- Part of the gimbal by which a 17 t seabed crawler hangs on its cable. Two of these stand parallel and carry the roll pins.
- Datum: the roll pin's axis.
- Pin: 60 nominal, in a pressed bush of 70 outside. The fork around this part is 56 wide, and the bush must stand out of both faces.
- Upward: four welded lugs of 25 cross it, at x ±72 to ±97 and ±153 to ±178. They reach up to the pitch pins, 260 higher.
- Room: an eye swings above, down to 180; a plate lies 110 below.
- Load: up to 255 kN between pin and lugs, with waves and a leaning cable included.
- Motion: ±20° about the pin, in sea water.
- Yearly need: two.

The load enters at one pin and leaves at lugs on both sides, so the plate is a short beam with an eye in its middle: 380 wide across the top, up to 100 above the pin, tapering to an eye of 80 radius. It stays clear of the swinging eye above and by 30 of the plate below.

I take S355 plate of 50 as rolled, plasma-cut. The fork's 56 leaves room for the bush to set the side play, so the faces need no milling.

When the cable pulls, the pin presses on the lower side of the bore. The 45 left there is sheared on two planes: 255,000 / (2 x 45 x 50) = 57 MPa. Across the bore the moment is 127.5 x 0.125 = 15.9 kN m, which bends what is left of the 180 deep plate at about 69 MPa.

The bush's seat is cut 5 under size and bored to 70 H7 in line with its partner after welding.

The model, in OpenSCAD:

```openscad
// Yoke plate.

$fn = 180;

YOKE_HALF = 190;
YOKE_FOOT = 40;
YOKE_TOP = 100;
LIFT_EYE_T = 50;
LIFT_EYE_R = 80;
LIFT_BUSH_D = 70;
eps = 0.1;

module outline() {
    hull() {
        circle(r = LIFT_EYE_R);
        translate([-YOKE_HALF, YOKE_FOOT - 10])
            square([2 * YOKE_HALF, YOKE_TOP - YOKE_FOOT + 10]);
    }
}

difference() {
    linear_extrude(height = LIFT_EYE_T)
        outline();
    translate([0, 0, -eps])
        cylinder(d = LIFT_BUSH_D, h = LIFT_EYE_T + 2 * eps);
}
```
